This is the floor of a mist robot's upper body. It carries the tank's supports and catches drips of disinfectant. Positions are from its centre, y forward.

- Below: four 20 mm posts with M6 threads at (±75, 60) and (±140, −105).
- Above: four 16 mm posts with M6 threads at (±165, ±133), each pressing or pulling with up to 250 N.
- Rim: a plastic trough, 500 square outside with sides bowed at R800 and corners of R130, held by M3 screws at (±212, ±130) and (±130, ±212).
- Two cable turrets come up at (±110, −150), in grommets for 50 mm holes.
- A drain pipe of 17 mm bore, sealed by foam from below, is at (−88, −80).
- M3 feet: 50 × 134 about (172, 0), and 20 × 108 about (−188, 52.5).

Hands can reach its underside edge. 1,000 a year.

Bending between upper and lower posts decides the thickness. The forward ones are 116 mm apart, so 250 N makes 29 N m. Over a strip 150 mm wide, 3 mm steel has a section of 225 mm³ and sees about 129 MPa, against a yield of 235. The peak close to the posts is higher, and is to be tested.

S235 sheet, laser-cut flat, does this cheaply, and 3 mm is enough to tap M3 for trough, electronics and bracket. Posts are screwed on through 6.6 mm holes.

The outline lies 4 mm inside the trough's, so the steel edge is set back under the plastic. As a drip tray it must empty to a thin film: the drain hole is 17 mm, equal to the pipe's bore, with no lip. The turrets get 50 mm holes for their grommets.

The lower edge is chamfered by 0.5 mm where a hand meets it. Black powder coat, 70 microns, protects the steel from disinfectant. The sixteen M3 threads are plugged while it is put on, as it would fill them.

CAD program (OpenSCAD, mm):

```openscad
// Body plate. Rimmed by the plastic trough, it is the drip tray too: it drains into the pipe below. z = 0 is its underside.

$fn = 96;

// a square with bowed sides
HALF = 250;
SIDE_R = 800;
CORNER_R = 130;
EDGE_BREAK = 0.5;
PLATE_T = 3;
M6_CLEAR = 6.6;
PLUGS = [[110, -150], [-110, -150]];
TURRET_GROMMET = [42, 50, 56];
BASIN_Z = 285;
DRAIN_AT = [-88, -80];
OVERFLOW = [20, 1.5];
SIDE_TAILS = [[-113, 20, BASIN_Z + 6], [-114, -82, BASIN_Z + 40]]; // hose tails above the plate; the first one's y places the bracket of the drain cocks
COCK_X = -188;
COCK_PITCH = 65;
COCKS = [for (k = [0, 1]) [COCK_X, SIDE_TAILS[0][1] + k * COCK_PITCH]];
COCK_FEET = [108, 20];
MIST_AT = [172, 0];
MIST_HOLES = [50, 134];

function four(x, y) = [[x, y], [-x, y], [-x, -y], [x, -y]];

function corners(pitch, at = [0, 0]) = [for (p = four(pitch[0] / 2, pitch[1] / 2)) at + p];

BASIN_POSTS = four(165, 133);
SLOT_POSTS = [[75, 60], [-75, 60], [-140, -105], [140, -105]];
BAND_SCREWS = concat(four(212, 130), four(130, 212));
COCK_MID = [COCK_X, COCKS[0][1] + COCK_PITCH / 2];
FOOT_SCREWS = corners([COCK_FEET[1], COCK_FEET[0]], COCK_MID);
TAP_D = 3;
BODY_TAPS = concat(BAND_SCREWS, corners(MIST_HOLES, MIST_AT), FOOT_SCREWS);

ARC_STEPS = 48;
eps = 0.01;

function polar(r, a) = r * [cos(a), sin(a)];

// Holes of diameter d through the plate.
module holes(d, places) {
    for (p = places)
        translate([p[0], p[1], -eps])
            cylinder(d = d, h = PLATE_T + 2 * eps);
}

// The body's outline from above, drawn in by inset: four side arcs and four corner arcs.
module plan(inset = 0) {
    back = SIDE_R - HALF;
    corner = (sqrt(2 * pow(SIDE_R - CORNER_R, 2) - pow(back, 2)) - back) / 2;
    turn = atan2(corner, corner + back);
    polygon([
        for (a = [0:90:270]) each concat(
            [for (i = [0:ARC_STEPS])
                polar(-back, a) + polar(SIDE_R - inset, a - turn + 2 * turn * i / ARC_STEPS)],
            [for (i = [1:ARC_STEPS - 1])
                polar(corner * sqrt(2), a + 45)
                + polar(CORNER_R - inset, a + turn + (90 - 2 * turn) * i / ARC_STEPS)]
        )
    ]);
}

difference() {
    // a hand under the plate meets the lower edge
    hull() {
        linear_extrude(PLATE_T - EDGE_BREAK)
            plan(4 + EDGE_BREAK);
        translate([0, 0, EDGE_BREAK])
            linear_extrude(PLATE_T - EDGE_BREAK)
                plan(4);
    }
    holes(M6_CLEAR, concat(SLOT_POSTS, BASIN_POSTS));
    holes(TURRET_GROMMET[1], PLUGS);
    holes(OVERFLOW[0] - 2 * OVERFLOW[1], [DRAIN_AT]);
    holes(TAP_D, BODY_TAPS);
}
```
